To show the oil in a vacuum pump, a glass disc of 48 x 8 mm, ground to ±0.2 mm, is held on an O-ring of 5.33 mm cord at the end of a steel neck, and this part holds it there from outside while leaving a 40 mm view. Measured from the face of the neck's 76 mm flange, a nose 51.8 mm across stands out 31.45 mm and the glass must lie 4.05 mm beyond it; a PTFE cup, 51.8 mm outside with a 1.5 mm floor, holds the glass's rim and the border of its outer face. Four M5 studs on a 62 mm circle come through the flange, outside air presses the glass inward at 1 bar, and 300 are needed a year.

What matters is one length: from the flange's face to the seat of the cup. Nose, O-ring gap, glass and cup add up to 31.45 + 4.05 + 8 + 1.5 = 45 mm. With the cap tight on the flange, metal to metal, the ring is then squeezed by 24%, and the glass's tolerance moves that only between 20 and 28%. So I turn the stop face and the seat in one chucking.

The cap is 6061-T6, 76 mm across to match the flange and 50 mm long, anodised dark. A 52 mm bore slides over nose and cup, and a 5 mm lip with a 40 mm opening overlaps the glass by 4 mm all round.

The studs screw into blind M5 threads 11 mm deep, over twice their diameter, which suits aluminium. Their holes leave 2.5 mm of wall to the bore. The outer edge has a 2 mm chamfer and a shallow groove runs round the rim by the flange.

CAD program (FreeCAD, mm):

```python
"""Sight cap."""

import math

import FreeCAD as App
import Part
from FreeCAD import Vector

EDGE = 0.5  # depth of the groove, and half the chamfer at the flange end
SIGHT_D = 76
CAP_L = 50
CAP_EDGE = 2
WINDOW_D = 40
CAP_GROOVE_AT, CAP_GROOVE_W = 4, 1
SIGHT_PCD = 62
SIGHT_STUDS = 4
M5_DRILL = 4.2
CAP_THREAD = 11
CAP_DRILLED = 14
CAP_BORE = 52
CAP_LIP = 5


def bolt_circle(pcd, count):
    """Holes that straddle the centre lines."""
    angles = [math.radians((360 * i + 180) / count) for i in range(count)]
    return [Vector(pcd / 2 * math.cos(a), pcd / 2 * math.sin(a), 0) for a in angles]


def rims(part, d):
    """The round edges of one diameter, from the bottom up."""
    edges = [e for e in part.Edges if isinstance(e.Curve, Part.Circle) and abs(e.Curve.Radius - d / 2) < 0.01]
    return sorted(edges, key=lambda e: e.CenterOfMass.z)


part = Part.makeCylinder(SIGHT_D / 2, CAP_L)
part = part.makeChamfer(CAP_EDGE, [rims(part, SIGHT_D)[-1]])
part = part.makeChamfer(2 * EDGE, [rims(part, SIGHT_D)[0]])

groove_at = Vector(0, 0, CAP_GROOVE_AT)
groove = Part.makeCylinder(SIGHT_D / 2 + 1, CAP_GROOVE_W, groove_at).cut(
    Part.makeCylinder(SIGHT_D / 2 - EDGE, CAP_GROOVE_W, groove_at)
)
part = part.cut(groove)

part = part.cut(Part.makeCylinder(WINDOW_D / 2, CAP_L + 2, Vector(0, 0, -1)))
part = part.cut(Part.makeCylinder(CAP_BORE / 2, CAP_L - CAP_LIP))
for p in bolt_circle(SIGHT_PCD, SIGHT_STUDS):
    part = part.cut(Part.makeCylinder(M5_DRILL / 2, CAP_DRILLED, p))
    part = part.cut(Part.makeCylinder(5 / 2, CAP_THREAD, p))

result = part.removeSplitter()
Part.show(result)
```
